The user of a pulldown machine pulls on this handle with one hand, with about 1000 N. It is fixed at the tip of a steel arm, 75 mm deep and 50 mm wide. The middle of the palm should lie 55 mm below the arm's underside and about 147 mm to the inside of the fixing point, on a straight part that rises 28° inward and gives a hand at least 110 mm. A rubber sleeve, 2.5 mm thick, will cover it, and the finished grip should be 30 to 36 mm across. Both ends are closed by separate plugs. Sweat and daily use for ten years; 600 a year.

With the sleeve on, a 28 mm tube makes a 33 mm grip. The pull acts 147 mm beside the stem, so it bends it with 147 Nm. A 4 mm wall has a modulus of 1.59 cm³ and gives 92 MPa in S235; a 2 mm wall would give about 150 MPa at a joint that every pull loads.

It is one tube with one bend, so there is no weld near the hand. The stem measures 210 mm to the corner, long enough to pass right through the arm and be welded at top and bottom. A bend of 118° at 45 mm radius then turns the grip inward and up. The second leg is 260 mm from the corner, of which about 185 mm is straight. The open 20 mm bore takes the plugs. Powder coat guards the steel against sweat.

CAD program (CadQuery, mm):

```python
"""Handle, drawn upside down: z points down from the stem's upper end, which stands 2 mm above the arm; x points inward."""

from math import cos, radians, sin, tan
import cadquery as cq

HANDLE_D = 28
HANDLE_WALL = 4
HANDLE_R = 45
HANDLE_STEM = 210
HANDLE_BEND = 118
HANDLE_REACH = 260


def bent_path(start, bend, end):
    corner, angle, radius = bend
    dx, dz = sin(radians(angle)), cos(radians(angle))
    setback = radius * tan(radians(angle / 2))
    return (
        cq.Workplane("XZ")
        .moveTo(0, start)
        .lineTo(0, corner - setback)
        .threePointArc(
            (
                radius * (1 - cos(radians(angle / 2))),
                corner - setback + radius * sin(radians(angle / 2)),
            ),
            (setback * dx, corner + setback * dz),
        )
        .lineTo(end * dx, corner + end * dz)
    )


outside = HANDLE_D
inside = HANDLE_D - 2 * HANDLE_WALL
start = 0

path = bent_path(start, (HANDLE_STEM, HANDLE_BEND, HANDLE_R), HANDLE_REACH)
result = (
    cq.Workplane("XY")
    .workplane(offset=start)
    .circle(outside / 2)
    .circle(inside / 2)
    .sweep(path)
)
```
